- Lid for a box of air valves that rides on a robot arm. It keeps hands and falling dirt off the valves; it need not be airtight.
- Box: 314 x 200 mm outside, with plain upright walls.
- Four pillars with M5 threads stand inside, on a 282 x 168 mm rectangle about the box's centre. Their tops are 6.5 mm higher than the walls' edges and carry the lid.
- Cables enter through the walls well below the edge.
- The arm accelerates hard, so the lid mustn't rattle or drum.
- Indoors, dusty.
- 1,000 a year, one for each arm.

With the pillars 6.5 mm higher than the walls, a flat sheet would leave an open slit all round. The lid is therefore a shallow tray turned upside down. Its edges are 14 mm deep; less the 1.5 mm sheet and the 6.5 mm slit, they overlap the box by 6 mm.

It measures 318 x 204 mm outside, which leaves 0.5 mm a side over the box before paint. The lid slips on without forcing and the gap stays small.

The material is 1.5 mm DC01, laser cut and folded, then powder coated. The four folded edges stiffen the sheet against drumming, and screws through 5.5 mm holes hold it down on all four pillars.

The corners are left open, 4.5 mm each way, so that the folds don't collide and nothing has to be welded. Fine dust can get in there, which a box that needn't be airtight can accept.

The part in FreeCAD (millimetres):

```python
"""Valve lid."""

import FreeCAD as App
import Part
from FreeCAD import Vector


def grid(centre, wide, high):
    return [(centre[0] + i * wide / 2, centre[1] + j * high / 2) for i, j in ((1, 1), (-1, 1), (-1, -1), (1, -1))]


MIDDLE = (0, 0)
CLEAR = {3: 3.4, 4: 4.5, 5: 5.5, 6: 6.6, 8: 9, 10: 11, 12: 13.5, 16: 18.5}
VALVE_BOX_SIZE = (314, 200)
VALVE_SHEET = 1.5
VALVE_PILLARS = grid(MIDDLE, 282, 168)
VALVE_LID_DEPTH = 14
VALVE_LID_SIZE = (VALVE_BOX_SIZE[0] + 4, VALVE_BOX_SIZE[1] + 4)


def rods(spots, d, start, end):
    return [Part.makeCylinder(d / 2, end - start, Vector(u, v, start)) for u, v in spots]


def block(long, wide, start, end, r):
    """A box with its two lower edges along Y rounded."""
    box = Part.makeBox(long, wide, end - start, Vector(-long / 2, -wide / 2, start))
    edges = [
        e for e in box.Edges
        if abs(e.CenterOfMass.z - start) < 1e-6 and abs(abs(e.CenterOfMass.x) - long / 2) < 1e-6
    ]
    return box.makeFillet(r, edges)


def folded(long, wide, depth, thick):
    """A strip with both ends bent up; the inside radius is one thickness."""
    outside = block(long, wide, 0, depth, 2 * thick)
    inside = block(long - 2 * thick, wide, thick, depth, thick)
    return outside.cut(inside)


def tray(size, depth, thick):
    """A sheet with four edges folded up and open corners."""
    long, wide = size
    along = folded(long, wide - 6 * thick, depth, thick)
    across = folded(wide, long - 6 * thick, depth, thick).rotated(Vector(0, 0, 0), Vector(0, 0, 1), 90)
    return along.fuse(across).removeSplitter()


lid = tray(VALVE_LID_SIZE, VALVE_LID_DEPTH, VALVE_SHEET)
lid = lid.cut(rods(VALVE_PILLARS, CLEAR[5], 0, VALVE_SHEET))

result = lid
Part.show(result)
```
